- Central frame of a toy quadcopter. Datum: craft axis, ground at z = 0.
- Four removable arms, 3 x 3 mm rods with R0.4 edges, at 45°, 135°, 225° and 315°. Centres at z = 31, inner ends at radius 26.
- Each arm may bring 15 N upward, acting at radius 125.
- Battery tray bears at z = 28, radius 34.5, 7.3° clockwise of each arm, with 1.7 mm screws. It has 2.3 mm peg holes at (-19.5, 8) and (19.5, -6).
- Propeller guard bears at z = 44, radius 30.5, at 0°, 87°, 180° and 267°, same screws.
- Circuit board, underside z = 39.5, on four grommets of 3.3 mm bore at radius 23.3, at 0°, 90°, 180° and 270°. It has a 2.6 mm key hole at (1.1, 16.3).
- Battery, 30 x 52 mm, top at z = 30.6.
- XT30 socket, 5.2 x 10.2 mm, mouth centred at (34.5, 8, 27.1), facing +x.
- An 8 mm lamp strip wraps the outside from z = 32.7. Its leads come in through the band's upper edge at 117°.
- A 5.8 x 3.9 mm plug passes up beside each arm.
- 100,000 a year.

The arms decide this part. 15 N at radius 125 bends each socket with about 1.3 N·m, so the load should cross to the opposite arm and not end in a thin floor. I use a dish with a 1 mm floor and band, and two 1.5 mm beams along each arm line. Inside corners are rounded to R0.6 where the beams meet floor and band.

Each arm sits in a closed square bore of 3.05 mm with a 1 mm slit. The tray's screw passes through the lower jaw and draws it onto the rod, so four screws do two jobs.

It is moulded in ABS, which holds its size and takes thread-forming screws. Posts, cradle and beams follow the mould's pull, and four slides form the arm bores and slits. Two low rails under the floor keep the battery from lifting more than 0.6 mm. As a steady load, 15 N overstrains the beams, so a hard landing needs a drop test.

The model, in CadQuery:

```python
"""Hub frame."""

import math
import cadquery as cq

ARM_ANGLES = {"near": 225, "right": 315, "far": 45, "left": 135}
WALL, ROOT_R, LEAD_IN = 1.0, 0.4, 0.3
HUB_CORNER_R = 0.6
DRAFT, PIN_DRAFT, RIB_DRAFT, SHUT_DRAFT = 1, 0.7, 0.55, 3.5     # posts; pilot holes, pegs and blocks; beams and close fits; where steel shuts on steel
PILOT_D = 1.4
PILOT_L = 7.7
CLEAR_D = 2.0
BOSS_D = 3.8
FLANGE_D = 5
GUARD_POSTS = (0, 87, 180, 267)
GUARD_POST_R = 30.5
GUARD_POST_Z = 44
ARM_Z, ARM_W = 31, 3
ARM_TOP, ARM_BOTTOM = ARM_Z + ARM_W / 2, ARM_Z - ARM_W / 2
ARM_ROOT = 26
SOCKET_WALL = 1.2
ARM_EDGE_R = 0.4                                                                        # as pultruded
SOCKET_W = ARM_W + 2 * SOCKET_WALL
HUB_R, HUB_TOP, BAND_DRAFT = 38, 41.5, 0.6
HUB_Z, FLOOR_TOP = ARM_TOP, ARM_TOP + WALL
STRIP_GAP_AT = 117
PLUG_WAY, PLUG_WAY_AT, LAMP_NOTCH_W, LAMP_NOTCH_Z = 7.5, (30.7, 7.5), 5.2, 39.2
ARM_PLAY, JAW_T, CLAMP_SLIT, SLIT_START, CLAMP_AT, CLAMP_BOSS_TOP = 0.05, 1.5, 1, 30, (34.2, -4.4), 35.5
JAW_Z, CLAMP_MOUTH = ARM_BOTTOM - JAW_T, HUB_R - 0.2
BEAM_W, BEAM_Y, BEAM_TOP, BEAM_KNEE, GUSSET_W, GUSSET_TOP = 1.5, 2.3, 38.9, 22, 1.2, 40.5
PEG_D, PEG_PLACES = 1.9, [(-19.5, 8), (19.5, -6)]
BOARD_T = 0.8
BOARD_Z = 39.5
BOARD_HOLES = 33
BOARD_TURN = 45
BOARD_KEY = (12.3, 10.8)
BOARD_POST_D = 5.3
PAD_BORE = 3.3
PAD_T = 1.5
PAD_SQUEEZE = 0.2
BOARD_POST_R, BOARD_TOP = BOARD_HOLES / math.sqrt(2), BOARD_Z + BOARD_T
BOARD_POST_Z, SPIGOT_TOP = BOARD_Z - PAD_T + PAD_SQUEEZE, BOARD_TOP + PAD_T - PAD_SQUEEZE
PACK_L = 52
PACK_H = 12
PACK_PLAY = 0.5
FOAM = (14, 8, 3)
FOAM_SQUEEZE = 1.1
PACK_Z = HUB_Z - FOAM[2] + FOAM_SQUEEZE - PACK_H
RAIL_X, RAIL_Z = 9, PACK_Z + PACK_H + 0.6
TRAY_FRONT = PACK_L / 2 + PACK_PLAY
TRAY_REAR = -PACK_L / 2
EAR_T = 1.8
EAR_Z = JAW_Z - EAR_T
XT_FACE = (5.2, 10.2)
XT_BODY_L = 10
XT_SOCKET_L = 13.7
XT_GRIP = (2, 0.5)
XT_GRIP_AT = 7.5
XT_AT = (34.5, 8, 27.1)                             # the middle of the supply socket's mouth, which faces +x
XT_TOP, XT_BOTTOM = XT_AT[2] + XT_FACE[1] / 2, XT_AT[2] - XT_FACE[1] / 2
CRADLE_PLAY, CRADLE_SCREW, SUPPLY_WAY = 0.1, (30, 12.6), (16.2, 22, 4.2, 10.8)


def tan(degrees):
    return math.tan(math.radians(degrees))


def polar(r, degrees):
    return r * math.cos(math.radians(degrees)), r * math.sin(math.radians(degrees))


def swung(point, degrees):
    """A point (x, y), turned about the origin."""
    x, y = point
    return polar(math.hypot(x, y), math.degrees(math.atan2(y, x)) + degrees)


def about_z(part, degrees):
    return part.rotate((0, 0, 0), (0, 0, 1), degrees)


def oblong(x0, x1, y0, y1):
    return [(x0, y0), (x1, y0), (x1, y1), (x0, y1)]


def turned(points):
    """A revolve about z, from (r, z) points."""
    return cq.Workplane("XZ").polyline(points).close().revolve(360, (0, 0, 0), (0, 1, 0))


def across(points, width):
    """A side view of (x, z) points, extruded evenly to both sides of y = 0."""
    return cq.Workplane("XZ", origin=(0, width / 2, 0)).polyline(points).close().extrude(width)


def drafted(points, z0, z1, draft=DRAFT):
    """A convex plan at z0, extruded to z1 with its sides leaning in by the draft."""
    return cq.Workplane("XY", origin=(0, 0, z0)).polyline(points).close().extrude(z1 - z0, taper=draft)


def slab(x0, x1, y0, y1, z0, z1):
    return cq.Workplane("XY").box(x1 - x0, y1 - y0, z1 - z0, centered=False).translate((x0, y0, z0))


def post(d, z0, z1, draft=DRAFT):
    """A round of diameter d at z0 that narrows by its draft toward z1."""
    return turned([(0, z0), (d / 2, z0), (d / 2 - abs(z1 - z0) * tan(draft), z1), (0, z1)])


def boss(d, z0, z1):
    """A post that stands on the face z0 with a fillet, and is d across at its end z1."""
    foot, under = d / 2 + abs(z1 - z0) * tan(DRAFT), z0 - math.copysign(0.2, z1 - z0)
    profile = (
        cq.Sketch()
        .polygon([(0, under), (foot + ROOT_R, under), (foot + ROOT_R, z0), (foot, z0), (d / 2, z1), (0, z1), (0, under)])
        .vertices(cq.NearestToPointSelector((foot, z0, 0)))
        .fillet(ROOT_R)
    )
    return cq.Workplane("XZ").placeSketch(profile).revolve(360, (0, 0, 0), (0, 1, 0))


def pilot(z0, z1):
    """A screw's pilot hole from the face z0, with a lead-in."""
    r, step = PILOT_D / 2, math.copysign(LEAD_IN, z1 - z0)
    return turned([(0, z0), (r + LEAD_IN / 2, z0), (r, z0 + step), (r - abs(z1 - z0) * tan(PIN_DRAFT), z1), (0, z1)])


def peg(z0, z1):
    """A locating peg with a bevelled end at z1."""
    r, step = PEG_D / 2, math.copysign(2 * LEAD_IN, z1 - z0)
    return turned([(0, z0), (r + abs(z1 - z0) * tan(PIN_DRAFT), z0), (r, z1 - step), (r - LEAD_IN, z1), (0, z1)])


def at_level(edge, z):
    return all(abs(edge.positionAt(t).z - z) < 1e-4 for t in (0, 0.5, 1))


def inside_corners(part):
    """The edges at which two faces meet in a sharp inside corner."""
    solid, corners = part.solids().val(), []
    for edge in solid.Edges():
        faces, middle = edge.ancestors(solid, "Face").Faces(), edge.positionAt(0.5)
        if len(faces) != 2:
            continue
        n0, n1 = [face.normalAt(middle).normalized() for face in faces]
        if n0.getAngle(n1) > math.radians(30) and solid.isInside(middle + (n0 - n1) * 0.02):
            corners.append(edge)
    return corners


GUARD_SCREWS = [polar(GUARD_POST_R, a) for a in GUARD_POSTS]
TRAY_SCREWS = [swung(CLAMP_AT, a) for a in ARM_ANGLES.values()]       # each also clamps one arm


def band_r(z):
    return HUB_R + (z - HUB_Z) * tan(BAND_DRAFT)


def hub_room(inset=0.0):
    floor = HUB_Z + inset
    return turned([(0, floor), (band_r(floor) - inset, floor), (band_r(HUB_TOP) - inset, HUB_TOP), (0, HUB_TOP)])


def lamp_notch():
    notch = drafted(oblong(HUB_R - 3, HUB_R + 2, -LAMP_NOTCH_W / 2, LAMP_NOTCH_W / 2), HUB_TOP, LAMP_NOTCH_Z, SHUT_DRAFT)
    return about_z(notch, STRIP_GAP_AT)


def hub_rib(top, width):
    """A rib on the hub's floor, along x, under a line of (x, z) points."""
    (x0, _), (x1, _) = top[0], top[-1]
    rib = drafted(oblong(x0 - 1, x1 + 1, -width / 2, width / 2), FLOOR_TOP - 0.5, HUB_TOP, RIB_DRAFT)
    return rib.intersect(across([(x0, HUB_Z), *top, (x1, HUB_Z)], 2 * width))


def clamp_room():
    """An arm's square bore with its lead-in, and the slit that frees the lower jaw."""
    side = ARM_W + ARM_PLAY
    outer = cq.Sketch().rect(side + 2 * LEAD_IN, side + 2 * LEAD_IN).vertices().fillet(ARM_EDGE_R + LEAD_IN)
    inner = cq.Sketch().rect(side, side).vertices().fillet(ARM_EDGE_R)
    lead_in = (
        cq.Workplane("YZ", origin=(CLAMP_MOUTH, 0, HUB_Z - side / 2))
        .placeSketch(outer, inner.moved(cq.Location(cq.Vector(0, 0, -LEAD_IN))))
        .loft()
    )
    return (
        slab(ARM_ROOT, HUB_R + 1, -side / 2, side / 2, HUB_Z - side, HUB_Z)
        .edges("|X")
        .fillet(ARM_EDGE_R)
        .union(slab(SLIT_START, HUB_R + 1, CLAMP_AT[1] - BOSS_D, 0, HUB_Z - side, HUB_Z - side + CLAMP_SLIT))
        .union(lead_in)
        .cut(slab(0, 2 * HUB_R, -HUB_R, HUB_R, HUB_Z, HUB_TOP))
    )


def cradle_body():
    """The cradle of the supply socket under the hub's floor, filled. Its ends lean, since the mould shuts on them."""
    (x, y, _), half, low = XT_AT, XT_FACE[0] / 2 + WALL + 0.5, XT_BOTTOM - WALL
    lean = (HUB_Z - low) * tan(SHUT_DRAFT)
    ends = across([(x - XT_BODY_L, HUB_Z), (x - XT_BODY_L + lean, low), (x - lean, low), (x, HUB_Z)], 2 * HUB_R)
    return drafted(oblong(x - XT_SOCKET_L, x + 1, y - half, y + half), HUB_Z, low, PIN_DRAFT).intersect(ends)


def cradle_room():
    """The socket's seat, open at the top, with a rib in each of its grip grooves."""
    (x, y, _), half, rib = XT_AT, XT_FACE[0] / 2 + CRADLE_PLAY, XT_GRIP[0] / 2 - CRADLE_PLAY
    lean = (FLOOR_TOP - XT_BOTTOM) * tan(RIB_DRAFT)
    mouth = oblong(x - XT_SOCKET_L - lean, x + CRADLE_PLAY + lean, y - half - lean, y + half + lean)
    room = drafted(mouth, FLOOR_TOP, XT_BOTTOM, RIB_DRAFT).faces("<Z").edges("|X").fillet(HUB_CORNER_R)
    grip = drafted(oblong(-rib, rib, -XT_GRIP[1], XT_GRIP[1]), XT_BOTTOM, XT_TOP - 2 * LEAD_IN, RIB_DRAFT)
    for side in (-half, half):
        room = room.cut(grip.translate((x - XT_GRIP_AT, y + side, 0)))
    return room


def battery_rail():
    """A low rib under the floor, along x, with rounded roots and a ramp at each end."""
    half, foot = WALL / 2, WALL / 2 + HUB_CORNER_R
    bend = HUB_CORNER_R * (1 - math.sqrt(0.5))
    rail = (
        cq.Workplane("YZ", origin=(-HUB_R, 0, 0))
        .moveTo(-half, RAIL_Z)
        .lineTo(half, RAIL_Z)
        .lineTo(half, HUB_Z - HUB_CORNER_R)
        .threePointArc((half + bend, HUB_Z - bend), (foot, HUB_Z))
        .lineTo(-foot, HUB_Z)
        .threePointArc((-half - bend, HUB_Z - bend), (-half, HUB_Z - HUB_CORNER_R))
        .close()
        .extrude(2 * HUB_R)
    )
    return rail.intersect(across([(TRAY_REAR - 3, HUB_Z), (TRAY_REAR, RAIL_Z), (TRAY_FRONT - 3, RAIL_Z), (TRAY_FRONT, HUB_Z)], 4 * foot))


def make_hub():
    band, (x, y), lug = HUB_R - 0.7, CLAMP_AT, BOSS_D / 2 + LEAD_IN
    socket = oblong(ARM_ROOT - WALL, CLAMP_MOUTH, -SOCKET_W / 2, SOCKET_W / 2)
    screw_lug = [(x - lug, y - lug), (x + lug, y - lug), (CLAMP_MOUTH, y), (CLAMP_MOUTH, SOCKET_W / 2), (x - lug, SOCKET_W / 2)]
    clamp = drafted(socket, HUB_Z, JAW_Z, PIN_DRAFT).union(drafted(screw_lug, HUB_Z, JAW_Z, PIN_DRAFT))
    beam = hub_rib([(-band, GUSSET_TOP), (-ARM_ROOT, GUSSET_TOP), (-BEAM_KNEE, BEAM_TOP), (BEAM_KNEE, BEAM_TOP), (ARM_ROOT, GUSSET_TOP), (band, GUSSET_TOP)], BEAM_W)
    beam = about_z(beam, 90).translate((BEAM_Y, 0, 0))

    hub = hub_room().cut(hub_room(WALL))
    # four beams carry the bending of each arm across to the opposite one
    for a in ARM_ANGLES.values():
        hub = hub.union(about_z(beam, a))
    # posts of the guard, tied to the band; a peg keys the board's forward direction
    gusset = hub_rib([(GUARD_POST_R, GUSSET_TOP), (band, GUSSET_TOP)], GUSSET_W)
    for a in GUARD_POSTS:
        hub = hub.union(about_z(gusset, a))
    for place in GUARD_SCREWS:
        hub = hub.union(post(BOSS_D, GUARD_POST_Z, FLOOR_TOP, -DRAFT).translate((*place, 0)))
    hub = hub.union(peg(FLOOR_TOP, BOARD_TOP + 2 * LEAD_IN).translate((*swung(BOARD_KEY, BOARD_TURN), 0)))
    # floor, band, beams, gussets and posts meet in rounded corners
    corners = [edge for edge in inside_corners(hub) if edge.positionAt(0.5).z < BEAM_TOP]
    hub = hub.newObject(corners).fillet(HUB_CORNER_R)

    # under the floor, with rounded roots: a block for each arm, the supply socket's cradle, and two pegs that let the tray on one way only
    for a in ARM_ANGLES.values():
        hub = hub.union(about_z(clamp, a))
    for place in PEG_PLACES:
        hub = hub.union(peg(HUB_Z, EAR_Z - 2 * LEAD_IN).translate((*place, 0)))
    hub = hub.union(cradle_body()).union(post(FLANGE_D + 2.6, HUB_Z, XT_TOP - WALL).translate((*CRADLE_SCREW, 0)))
    roots = [
        edge for edge in inside_corners(hub)
        if at_level(edge, HUB_Z) and math.hypot(edge.positionAt(0.5).x, edge.positionAt(0.5).y) < HUB_R - WALL
    ]
    hub = hub.newObject(roots).fillet(HUB_CORNER_R)

    # a closed, slit socket in each block, which one screw draws shut; beside it the window that the motor's plug passes
    clamp_boss, bore = post(BOSS_D + 0.3, HUB_Z, CLAMP_BOSS_TOP).translate((x, y, 0)), clamp_room()
    for a in ARM_ANGLES.values():
        hub = hub.union(about_z(clamp_boss, a)).cut(about_z(bore, a))
    for place in TRAY_SCREWS:
        hub = hub.cut(post(CLEAR_D, JAW_Z, ARM_BOTTOM, 0).translate((*place, 0)))
        hub = hub.cut(post(PILOT_D, CLAMP_BOSS_TOP, ARM_BOTTOM, RIB_DRAFT).translate((*place, 0)))
    window = cq.Workplane("XY", origin=(*PLUG_WAY_AT, HUB_Z)).rect(PLUG_WAY, PLUG_WAY).extrude(WALL).edges("|Z").fillet(1)
    for a in ARM_ANGLES.values():
        hub = hub.cut(about_z(window, a))

    # two rails keep the battery down behind its latch
    rail = about_z(battery_rail(), 90)
    for rail_x in (-RAIL_X, RAIL_X):
        hub = hub.union(rail.translate((rail_x, 0, 0)))

    # posts of the board, whose screws seat on the spigots and so set the grommets' squeeze
    for a in (0, 90, 180, 270):
        place = (*polar(BOARD_POST_R, a), 0)
        hub = hub.union(boss(BOARD_POST_D, FLOOR_TOP, BOARD_POST_Z).translate(place))
        hub = hub.union(post(PAD_BORE, BOARD_POST_Z, SPIGOT_TOP, RIB_DRAFT).translate(place))
        hub = hub.cut(pilot(SPIGOT_TOP, FLOOR_TOP).translate(place))

    # the guard's posts are cored from below
    for place in GUARD_SCREWS:
        hub = hub.cut(pilot(GUARD_POST_Z, GUARD_POST_Z - PILOT_L).translate((*place, 0)))
        hub = hub.cut(post(BOSS_D - 1.6, HUB_Z, GUARD_POST_Z - PILOT_L - WALL).translate((*place, 0)))

    # the supply socket's seat, the sunk boss of the screw that keeps it in, and its leads' window; the lamp lead's notch
    place = (*CRADLE_SCREW, 0)
    return (
        hub.union(post(BOSS_D + 0.1, HUB_Z, XT_TOP - PILOT_L).translate(place))
        .cut(post(FLANGE_D + 0.6, FLOOR_TOP, XT_TOP).translate(place))
        .cut(pilot(XT_TOP, XT_TOP - PILOT_L + WALL).translate(place))
        .cut(cradle_room())
        .cut(slab(*SUPPLY_WAY, HUB_Z, FLOOR_TOP))
        .cut(lamp_notch())
    )


result = make_hub()
```
